Please design a heated stirrer's upper case, 5,000 a year. Millimetres: x across, y rearward, z from the bench.

- Tray below: 157 wide at z 11, sides leaning out 2°, rim z 57 at rear. Four M4 screws rise through seats at z 42, x ±51, y −36 and 72.
- About (0, 39): a Ø64 magnet turns, reaching z 69, under a hood of Ø78 bore standing at z 60. On radius 48, three M4 hotplate legs (90, 210, 330°) rest at z 65, carry 110 N each and creep 0.26 outward; three 8 mm grommets sit at 0, 60, 180°.
- (64, 110): M10 rod, 7 N m.
- (−58, 8): M4 earth screw from below, on a bare face at z 47.
- Panel: 25° slope from y −140, z 28. At (x, upslope): knob shafts (12, 23.5), (53, 23.5); lamps (12, 49), (53, 49), (−67, 91); display 60 × 25 at (−31, 61); board 11.5 beneath, M3 screws (−62, 33), (32.5, 36), (62, 72), (−45, 84). A 0.5 film, 151 wide, covers the panel, over a 0.8 window across the display and the first two lamps.
- Rear connectors: 104 wide, below z 52; among them the mains inlet, 51.5 wide, centred at x −23.

Drips and ethanol.

The shell sits under a hotplate and takes 7 N m from a rod, so I die-cast it in A380 with a 3 mm skin and 2° draft. All openings and posts draw vertically, even on the sloping panel; the display's screw holes are drilled square to the panel afterwards.

The deck has a Ø72 opening, 4 mm clear of the magnet all round, so the shell can be lowered over it. A collar 3 mm high stands round the opening to locate the hood and hold back spills. The legs rest on bosses 5 mm high. Their slots are 6 × 4.8 mm with the long way radial, which leaves 1 mm for the outward creep.

The rod's boss is closed below, so nothing drips through its thread. Three ribs 8 mm deep spread the 7 N m, one toward the nearest case screw. A lip inside the front and most of the sides locates the shell in the tray.

CAD program (build123d, mm):

```python
"""Upper shell."""

from functools import cache
from math import cos, radians, sin, tan
from build123d import *

UP, DOWN = (Align.CENTER, Align.CENTER, Align.MIN), (Align.CENTER, Align.CENTER, Align.MAX)
TAP_DRILL = {3: 2.5, 4: 3.3, 5: 4.2, 6: 5, 10: 8.5}


def polar(radius, angle, centre=(0, 0)):
    return centre[0] + radius * cos(radians(angle)), centre[1] + radius * sin(radians(angle))


FRONT, NOSE, SLOPE, RIDGE, KNEE_R = -140, 28, 25, 63.5, 20
STEP_Y, DECK, REAR, REAR_LEAN = -46, 60, 122, 18
BOTTOM, HALF, CORNER, EDGE_R = 11, 78.5, 10, 1.2  # half width and corner radius at the bottom
SKIN, WALL, DRAFT, ROOT_R = 3, 2.5, 2, 0.8
KNEE = FRONT + (RIDGE - NOSE) / tan(radians(SLOPE))
PANEL = Plane((0, FRONT, NOSE), x_dir=(1, 0, 0), z_dir=(0, -sin(radians(SLOPE)), cos(radians(SLOPE))))
SEAM = DECK - SKIN
LEG_Y = 112
NICHE_Y = 116
NICHE_HALF = 52
NICHE_TOP = 52
DAM_AT, DAM, LIP_PLAY = (-23, 117), (60, 2, 4), 0.6  # the dam leads spills past the mains inlet
TOWERS, TOWER_TOP = [(x, y) for y in (-36, 72) for x in (-51, 51)], 42
SHELL_EARTH = (-58, 8)
EARTH_H = 10
FILM, FILM_HALF, FILM_FRONT, FILM_REAR, FILM_R = 0.5, 75.5, 3.5, -49, 6.5
WINDOW_AT, WINDOW = (-31, 61), (60, 25)
PANE_OUTLINE, PANE_R, PANE_T = [(-33, -15.5), (90, -15.5), (90, -8.5), (33, -8.5), (33, 15.5), (-33, 15.5)], 1.5, 0.8  # its tail covers both lamps
KNOBS = [(12, 23.5), (53, 23.5)]
LAMPS = [(x, 49) for x, _ in KNOBS]
LAMP = (5, 2)
POWER_DOT = (-67, -56.5)
POWER_HOLE = 2.5
KNOB_COLLAR = (11, 14, 1.5)
ENCODER_SEAT = -5
ENCODER_H = 6.5
DISPLAY_FACE = ENCODER_SEAT - ENCODER_H
DISPLAY_SCREWS = [(-62, 33), (32.5, 36), (62, 72), (-45, 84)]
CENTRE = (0, 39)
OPENING, COLLAR_H, BOLT_R, STUD_ANGLES = 72, 3, 48, (90, 210, 330)
STUDS = [polar(BOLT_R, a) for a in STUD_ANGLES]
LEADS = [polar(BOLT_R, a) for a in (0, 60, 180)]
GROMMET_HOLE = 8
STUD_SLOT = (6, 4.8)
SHEET = 0.6
STUD_BOSS = 5
SPACER = 7
SHIELD_Z = (DECK + STUD_BOSS, DECK + STUD_BOSS + SHEET + SPACER)
ROD_AT = (64, 110)
ROD_FOOT = 48


def about_plate(points):
    return [(CENTRE[0] + x, CENTRE[1] + y) for x, y in points]


def on_panel(x, up, out=0):
    return PANEL.from_local_coords((x, up, out))


SHELL_TAPS = [
    *[((*p, TOWER_TOP), (0, 0, 1), 4, 11, 13) for p in TOWERS],
    *[(tuple(on_panel(*p, DISPLAY_FACE)), tuple(PANEL.z_dir), 3, 6, 7.5) for p in DISPLAY_SCREWS],
    ((*SHELL_EARTH, SEAM - EARTH_H), (0, 0, 1), 4, 8, 9.5),
    ((*ROD_AT, DECK), (0, 0, -1), 10, DECK - ROD_FOOT + 2.5, DECK - ROD_FOOT + 5),
]


def tapered(outline, z, height, angle=DRAFT):
    """The outline at z, raised by height; a positive angle widens it upward."""
    with BuildPart() as body:
        with BuildSketch(Plane.XY.offset(z)):
            add(outline)
        extrude(amount=height)
        draft(body.faces().filter_by(Axis.Z, reverse=True), Plane.XY.offset(z), -angle)
    return body.part


def boss(points, z0, z1, d, mode=Mode.ADD, angle=DRAFT, foot=ROOT_R):
    """Drafted bosses or cores that stand on z0 and have the diameter d at their free end z1; a boss has a radius at its foot."""
    height = abs(z1 - z0)
    with BuildPart(mode=Mode.PRIVATE) as body:
        Cone(d / 2 + height * tan(radians(angle)), d / 2, height, align=UP)
        if foot and mode == Mode.ADD:
            Cylinder(d + 5, 1, align=DOWN)
            fillet(body.edges().filter_by(GeomType.CIRCLE).group_by(Axis.Z)[1].sort_by(SortBy.RADIUS)[0], foot)
            split(bisect_by=Plane.XY)
    with Locations(*[Plane((*p, z0), z_dir=(0, 0, z1 - z0)) for p in points]):
        add(body.part, mode=mode)


def tap(holes):
    for mouth, way, thread, length, depth in holes:
        with Locations(Plane(mouth, z_dir=way)):
            Cylinder(thread / 2, length, align=UP, mode=Mode.SUBTRACT)
            Cylinder(TAP_DRILL[thread] / 2, depth, align=UP, mode=Mode.SUBTRACT)


@cache
def under(depth):
    """All that lies deeper than depth under the top and rear faces of the housing."""
    lead, low = 60, -40
    with BuildPart() as body:
        with BuildSketch(Plane.YZ) as side:
            Polygon((FRONT - lead, low), (REAR + (DECK - low) * tan(radians(REAR_LEAN)), low), (REAR, DECK), (STEP_Y + RIDGE - DECK, DECK),
                    (STEP_Y, RIDGE), (KNEE, RIDGE), (FRONT - lead, NOSE - lead * tan(radians(SLOPE))), align=None)
            fillet(side.vertices().sort_by_distance((KNEE, RIDGE, 0))[0], KNEE_R)
            fillet(side.vertices().filter_by(lambda v: v.X > STEP_Y - 1 and v.Y > 0), SKIN + 0.5)
            if depth:
                offset(amount=-depth)
        extrude(amount=2 * HALF, both=True)
    return body.part


@cache
def plan(inset):
    """The drafted outline of the housing."""
    with BuildSketch() as outline:
        with Locations((0, FRONT + 0.5 + inset)):
            RectangleRounded(2 * (HALF - inset), 320, CORNER - inset, align=(Align.CENTER, Align.MIN))
    return tapered(outline.sketch, BOTTOM, 60)


def film_outline(grow):
    """The outline of the overlay, square to the panel at the front and to the ridge at the rear."""
    size = (2 * (FILM_HALF + grow), 150, FILM_R + grow)
    with BuildPart() as body:
        with BuildSketch(PANEL):
            with Locations((0, FILM_FRONT - grow)):
                RectangleRounded(*size, align=(Align.CENTER, Align.MIN))
        extrude(amount=20, both=True)
        with BuildSketch():
            with Locations((0, FILM_REAR + grow)):
                RectangleRounded(*size, align=(Align.CENTER, Align.MAX))
        extrude(amount=RIDGE + 5, mode=Mode.INTERSECT)
        add(under(FILM), mode=Mode.SUBTRACT)
    return body.part


def apron_notch():
    with BuildSketch() as outline:
        with Locations((0, NICHE_Y - 4)):
            Rectangle(2 * NICHE_HALF + 2, 80, align=(Align.CENTER, Align.MIN))
    return tapered(outline.sketch, BOTTOM, NICHE_TOP - BOTTOM, -DRAFT)


def stud_slots():  # radial slots keep the plate centred while it grows
    with BuildPart() as slots:
        with BuildSketch(Plane.XY.offset(SEAM)):
            with Locations(CENTRE), PolarLocations(BOLT_R, len(STUDS), STUD_ANGLES[0]):
                SlotOverall(*STUD_SLOT)
        extrude(amount=SKIN + STUD_BOSS, taper=-DRAFT)
    return slots.part


def pane_outline(grow=0):
    with BuildSketch() as outline:
        Polygon(*PANE_OUTLINE, align=None)
        fillet(outline.vertices(), PANE_R)
        if grow:
            offset(amount=grow)
    return outline.sketch


@cache
def shell_casting():
    with BuildPart() as lip:  # locates the shell in the tray
        add(plan(WALL + LIP_PLAY))
        with BuildSketch():
            with Locations((0, FRONT + 5.5)):
                RectangleRounded(2 * (HALF - 4.3), 320, CORNER - 4.3, align=(Align.CENTER, Align.MIN))
            with Locations((0, LEG_Y - 20)):
                Rectangle(200, 200, align=(Align.CENTER, Align.MIN))
        extrude(amount=80, mode=Mode.SUBTRACT)
        add(under(SKIN), mode=Mode.INTERSECT)
        add(under(SKIN + 2.5), mode=Mode.SUBTRACT)
    with BuildPart() as posts:  # carry the display board
        with BuildSketch(mode=Mode.PRIVATE) as post:
            SlotOverall(9, 6, rotation=90)
        for p in DISPLAY_SCREWS:
            with Locations(on_panel(*p, DISPLAY_FACE) + (0, -1.2, -4)):
                add(tapered(post.sketch, 0, 20))
        split(bisect_by=PANEL.offset(DISPLAY_FACE))
        add(under(SKIN), mode=Mode.INTERSECT)
    with BuildPart() as ribs:  # lead the upright's moment to the nearest case screw and to the apron
        for end in (TOWERS[-1], (ROD_AT[0], REAR + 6), (ROD_AT[0] - 36, ROD_AT[1])):
            with BuildSketch(mode=Mode.PRIVATE) as rib:
                SlotCenterPoint((Vector(ROD_AT) + end) / 2, end, 1.8)
            add(tapered(rib.sketch, SEAM - 8, 9))
        add(under(SKIN), mode=Mode.INTERSECT)
    with BuildPart() as shell:
        add(plan(0))
        add(under(0), mode=Mode.INTERSECT)
        fillet([e for f in shell.faces() if f.normal_at().Z > 0.2 for e in f.edges() if e.center().Z > BOTTOM + 1
                and (abs(e.center().X) > HALF / 2 or e.center().Y < FRONT + 2)], EDGE_R)
        add(under(SKIN), mode=Mode.SUBTRACT)
        add(apron_notch(), mode=Mode.SUBTRACT)
        add([lip.part, posts.part, ribs.part])
        boss(TOWERS, SEAM, TOWER_TOP, 8)
        boss([SHELL_EARTH], SEAM, SEAM - EARTH_H, 8)
        boss([ROD_AT], SEAM, ROD_FOOT - 3, 17)
        boss([ROD_AT], ROD_FOOT - 3, ROD_FOOT - 9, 12.5, foot=0)  # keeps the upright's hole blind
        boss([CENTRE], DECK, DECK + COLLAR_H, OPENING + 4)  # the collar that the hood stands round
        boss([CENTRE], DECK + COLLAR_H, DECK, OPENING, Mode.SUBTRACT)
        for points, bore in (([CENTRE], OPENING), (about_plate(LEADS), GROMMET_HOLE)):
            with Locations(*[(*p, DECK) for p in points]):
                Cylinder(bore / 2, SKIN, align=DOWN, mode=Mode.SUBTRACT)
        boss(about_plate(STUDS), DECK, SHIELD_Z[0], 10)
        add(stud_slots(), mode=Mode.SUBTRACT)
        with BuildSketch(mode=Mode.PRIVATE) as dam:
            with Locations(DAM_AT):
                SlotOverall(*DAM[:2])
        add(tapered(dam.sketch, DECK, DAM[2], -DRAFT))
        add(film_outline(0.2), mode=Mode.SUBTRACT)
        with BuildSketch(PANEL.offset(-FILM - PANE_T)):  # rebate for the window
            with Locations((WINDOW_AT[0], WINDOW_AT[1] - 0.2)):
                add(pane_outline(0.5))
        extrude(amount=2, dir=(0, 0, 1), mode=Mode.SUBTRACT)
        with BuildSketch(PANEL.offset(-SKIN / 2)):
            with Locations(WINDOW_AT):
                RectangleRounded(WINDOW[0] + 2, WINDOW[1] + 2, 1)
            with Locations(*LAMPS):
                RectangleRounded(LAMP[0] + 1.5, LAMP[1] + 2.5, 1)
        extrude(amount=2.5, dir=(0, 0, 1), both=True, mode=Mode.SUBTRACT)
        for d, depth, mode in ((KNOB_COLLAR[1], 3, Mode.ADD), (KNOB_COLLAR[0], 6, Mode.SUBTRACT)):  # collars under the knobs keep drips out
            with BuildSketch(Plane(PANEL.origin + (0, 0, KNOB_COLLAR[2]), PANEL.x_dir, PANEL.z_dir)):
                with Locations(*KNOBS):
                    Circle(d / 2)
            extrude(amount=depth, dir=(0, 0, -1), mode=mode)
        with Locations((*POWER_DOT, RIDGE - FILM)):
            Hole(POWER_HOLE / 2 + 0.5, SKIN)
    return shell.part


with BuildPart() as shell:
    add(shell_casting())
    tap(SHELL_TAPS)

result = shell.part
```
